Design the end piece of a conveyor's tail roller. It joins the roller's tube to a 6204 bearing (20 × 47 × 14 mm) and keeps the belt from wandering off the end.

Distances are from the roller's middle. The tube is 94 mm in diameter outside and ends at 143 mm. From there it is bored to 89 mm, back to 124 mm. The bearing's inner side lies at 128 mm. A standing axle, 25 mm in diameter, passes through to the other end. The fixed roller holder begins at 147.5 mm.

The belt is 283 mm wide and 4.4 mm thick, and runs centred on the tube.

Each end carries 975 N of belt pull. Its direction stays fixed while the roller and the bearing's outer ring turn. The roller may reach about 150 °C, with oil and water about. Weight is welcome here, as it balances a gearmotor at the far end. The yearly number is 200.

One turned piece does all three jobs. It is S235, cut from a sawn slice and left solid between tube and bearing, since weight helps at this end.

- **Tube seat:** 89.08 mm in an 89 mm bore, a press fit, with a 2 mm long lead-in. The hub goes in until its rim meets the tube's end, 1 mm before it would touch the bottom of the bore.
- **Rim:** 104 mm in diameter and 2 mm thick. It stands 5 mm above the tube, 0.6 mm more than the belt's thickness. The two rims are 286 mm apart and leave the belt 1.5 mm on each side.
- **Bearing seat:** 47 N7. The load travels round the turning outer ring, which would creep in a loose seat. A 3 mm shoulder with a 41 mm bore stops the ring at 128 mm and clears the axle.

The hub ends at 145 mm, 2.5 mm short of the holder. It is zinc-plated, with both seats masked to keep their fits.

CAD program (build123d, mm):

```python
"""Tail hub."""

from functools import cache
from build123d import *

RIM_D = 104
HUB_D, HUB_L, HUB_RIM, HUB_GRIP = 89, 20, 2, 0.08
BEARING_D = 47
FIT = {"k6": 0.01, "h6": -0.01, "g6": -0.02, "N7": -0.02}  # ISO 286, on the diameter
SHOULDER_BORE = 41
SHOULDER_T = 3
SEAT_CHAMFER = 0.5


def turned(*outline):
    """A body of revolution about z, from the (radius, z) corners of its half section."""
    with BuildPart() as body:
        with BuildSketch(Plane.XZ):
            Polygon(*outline, align=None)
        revolve(axis=Axis.Z)
    return body.part


def hub_outside(start, end):
    """The corners of a hub's press seat with its lead-in, and of the rim that guides the belt's edge."""
    r, rim, under = (HUB_D + HUB_GRIP) / 2, RIM_D / 2, end - HUB_RIM
    return [(r - 0.5, start), (r, start + 2), (r, under), (rim - SEAT_CHAMFER, under), (rim, under + SEAT_CHAMFER), (rim, end - SEAT_CHAMFER), (rim - SEAT_CHAMFER, end)]


@cache
def make_tail_hub():
    """Pressed into the tube up to its rim; housing seat 6204, N7, open toward +z.

    z = 0 is the hub's inner end, 125 mm from the roller's middle; +z points away from the middle."""
    seat = (BEARING_D + FIT["N7"]) / 2
    return turned((SHOULDER_BORE / 2, 0), *hub_outside(0, HUB_L), (seat + SEAT_CHAMFER, HUB_L), (seat, HUB_L - SEAT_CHAMFER), (seat, SHOULDER_T), (SHOULDER_BORE / 2, SHOULDER_T))


result = make_tail_hub()
```
